- Joins a wheel gripper to a robot's tool flange. Datum: the flange's face and axis.
- Flange, ISO 9409-1-125-6-M10: 160 mm across, recess 80 H7 and 8 deep, six M10 on a 125 circle from 30°, a 10 mm dowel at (62.5, 0) standing out 10 mm. A grease plug in its centre must stay reachable.
- Gripper: two beams, each 50 mm wide, along y at x = ±75, with flat tops. M10 threads at (±75, ±115) and (±85, ±85); 8 mm dowels at (±75, ±55), standing up 12 mm. They keep the beams parallel. Midway between the beams a ball screw, 25 mm thick, runs along y, its top 35 mm below theirs.
- The gripper is hung on last, with screws from the robot's side. Its beams cover part of the flange's screws.
- Load: 170 kg; 0.4 kNm when the flange looks sideways; 1.5 kNm of twist at the peak.
- Room: 300 x 300 mm. 600 a year.

The order of fitting decides the layout: first this plate on the flange, then the gripper under it. The flange's screws therefore sink 13 mm into the underside, head and washer below the face, because the beams lie across them. The plate is 20 mm thick and keeps 7 mm under those heads. Sinks of 12 mm leave no play: a 10 mm head on a washer of up to 2.2 mm then stands 0.2 mm proud and holds the beam off the plate. At 13 mm it stays at least 0.8 mm below the face. The eight beam screws stand outside the flange, where a key reaches them from above.

It is milled from 6061-T6 plate, 200 x 260 mm. Aluminium saves payload, and with the flange sideways the load on the beams is only 0.4 / 0.15 = 2.7 kN. The peak twist asks more: 1.5 / 0.12 = 12.5 kN, shared by the eight beam screws, the nearest of which stand 120 mm from the axis, and 1.5 / 0.0625 = 24 kN at the flange's six. M10 screws of class 10.9, tightened to 38 kN each, hold 8 x 38 x 0.15 = 46 kN at the beams and 6 x 38 x 0.15 = 34 kN at the flange by friction.

A boss 6 mm high and 79.96 mm across centres the plate. The flange's dowel sits in a radial slot and only sets the angle. Of the beams' dowels one has a round hole, and the other three lie in slots along the beams. They hold the beams parallel without fighting over length.

A 20 mm hole in the middle leads to the grease plug. With the gripper on, the ball screw leaves 35 mm free below the plate, too little for a long key; a 5 mm bit, 50 mm long, in a flat ratchet reaches the plug.

The model, in FreeCAD:

```python
"""Gripper adapter."""

import math
import FreeCAD as App
import Part
from FreeCAD import Vector

FIT = 0.04
DOWEL_ROOM = 1  # each way along a dowel's slot, which fits it only across
CLEAR = {3: 3.4, 4: 4.5, 5: 5.5, 6: 6.6, 8: 9, 10: 11, 12: 13.5, 16: 17.5, 20: 22}


def polar(r, angle):
    return r * math.cos(math.radians(angle)), r * math.sin(math.radians(angle))


def circle(r, count, first=0):
    return [polar(r, first + 360 * k / count) for k in range(count)]


def corners(u, v):
    return [(a * u, b * v) for a, b in ((1, 1), (-1, 1), (-1, -1), (1, -1))]


def dowel_slot(d, about, start, end, across=False):
    """Along the first axis, or across it."""
    u, v = d / 2 + DOWEL_ROOM, d / 2
    if across:
        u, v = v, u
    slot = Part.makeBox(2 * u, 2 * v, end - start, Vector(about[0] - u, about[1] - v, start))
    upright = [e for e in slot.Edges if e.BoundBox.ZLength > (end - start) / 2]
    return slot.makeFillet(d / 2 - 0.5, upright)


def bores(d, at, start, end):
    """A cylinder between the two levels for each place."""
    return [Part.makeCylinder(d / 2, end - start, Vector(x, y, start)) for x, y in at]


TOOL_PILOT = 80
TOOL_BOLTS = circle(62.5, 6, 30)
TOOL_DOWEL = [(62.5, 0)]
TOOL_DOWEL_D = 10
ADAPTER, ADAPTER_T = (200, 260), 20
BEAM_AT = 75
ADAPTER_SCREWS = corners(BEAM_AT, 115) + corners(BEAM_AT + 10, 85)
ADAPTER_DOWELS, GRIPPER_DOWEL = corners(BEAM_AT, 55), (8, 24)  # where the beams' dowels stand, and their diameter and length
BELOW, ABOVE = -ADAPTER_T - 1, 7  # the levels between which the through cuts run

# plate and pilot
plate = Part.makeBox(ADAPTER[0], ADAPTER[1], ADAPTER_T, Vector(-ADAPTER[0] / 2, -ADAPTER[1] / 2, -ADAPTER_T))
pilot = Part.makeCylinder((TOOL_PILOT - FIT) / 2, 6)
adapter = plate.fuse(pilot).removeSplitter()

cuts = []
# counterbores
cuts += bores(22, TOOL_BOLTS, BELOW, -ADAPTER_T + 13)  # a head of 10, a washer of up to 2.2, and play over the beams
# flange screws
cuts += bores(CLEAR[10], TOOL_BOLTS, BELOW, ABOVE)
# beam screws
cuts += bores(CLEAR[10], ADAPTER_SCREWS, BELOW, ABOVE)
# beam dowel
cuts += bores(GRIPPER_DOWEL[0], ADAPTER_DOWELS[:1], BELOW, ABOVE)
# way to the grease plug
cuts += bores(20, [(0, 0)], BELOW, ABOVE)
# slot for the flange's dowel
cuts.append(dowel_slot(TOOL_DOWEL_D, TOOL_DOWEL[0], BELOW, ABOVE))
# slots for the beams' other dowels
cuts += [dowel_slot(GRIPPER_DOWEL[0], p, BELOW, ABOVE, True) for p in ADAPTER_DOWELS[1:]]

result = adapter.cut(cuts).removeSplitter()
Part.show(result)
```
